At each end of a router's long travels a rubber buffer catches the moving part. This block holds the buffer on the frame, and on one axis it is also what the end sensor detects.

Datum: the middle of the block's footprint on the frame's flat face.
- Frame: 8 mm steel wall with four M8 threads, 24 mm apart along the travel and 32 mm across it.
- Buffer: 40 mm diameter, 25 mm long, with an M8 x 20 stud. Its axis lies along the travel, 21 mm above the wall, and its seat is 25 mm from the datum.
- Sensor: inductive, 12 mm diameter. It passes over the centreline with its face 44 mm above the wall and needs a gap of about 2 mm.
- Room: a ledge begins 29 mm to one side of the centreline, and another 29.5 mm to the other side.
- Load: 5 kN along the buffer's axis.
- Wood dust. 720 a year.

An inductive sensor sees steel best, so the block is S235, milled in two grips and zinc-plated. The sensor also sets the height: 44 less a 2 mm gap makes 42 mm. The buffer's thread then lies at mid-height.

Four M8 screws pass down through the block. Their heads sink 9 mm, clear of the sensor. Between the 15 mm counterbores a land 17 mm wide remains on the centreline, wider than the sensor. The same spacing leaves room for the buffer's M8 thread, 22 mm deep, to run in between the screws.

Friction carries the push: 5,000 / (4 x 0.15) = 8.3 kN of preload in each screw, which M8 can give. The footprint is 50 x 54 mm, so the sides stay 2 mm and 2.5 mm clear of the ledges. The upright edges are rounded to 3 mm.

The part in build123d (millimetres):

```python
"""Stop block."""

from build123d import *

UP = (0, 0, 1)
REAR = (1, 0, 0)
LOW = (Align.CENTER, Align.CENTER, Align.MIN)
HIGH = (Align.CENTER, Align.CENTER, Align.MAX)


def both(*values):
    return sorted(sign * v for v in values for sign in (-1, 1))


def grid(xs, ys):
    return [(x, y) for x in xs for y in ys]


CLEARANCE = {3: 3.4, 4: 4.5, 5: 5.5, 6: 6.6, 8: 9, 10: 11, 12: 13.5}
COUNTERBORE = {4: 8, 6: 11, 8: 15}
STOP = (50, 54, 42)
STOP_SCREWS = grid(both(12), both(16))
STOP_SINK = 9


def at(x=0, y=0, z=0, up=UP, along=None):
    """A place whose z points along up. On an upright face its y points to the sky."""
    along = along or (REAR if up[2] else Vector(UP).cross(Vector(up)))
    return Location(Plane((x, y, z), along, up))


def holes(face, points, d, depth):
    with Locations(*[face * Pos(x, y) for x, y in points]):
        Cylinder(d / 2, depth, align=HIGH, mode=Mode.SUBTRACT)


def sunk_holes(face, points, size, depth, sink):
    holes(face, points, CLEARANCE[size], depth)
    holes(face, points, COUNTERBORE[size], sink)


size = STOP
screws = STOP_SCREWS

length, _, high = size
with BuildPart() as part:
    Box(*size, align=LOW)
    fillet(part.edges().filter_by(Axis.Z), 3)
    sunk_holes(at(z=high), screws, 8, high, STOP_SINK)
    holes(at(length / 2, up=REAR), [(0, high / 2)], 8, 22)

result = part.part
```
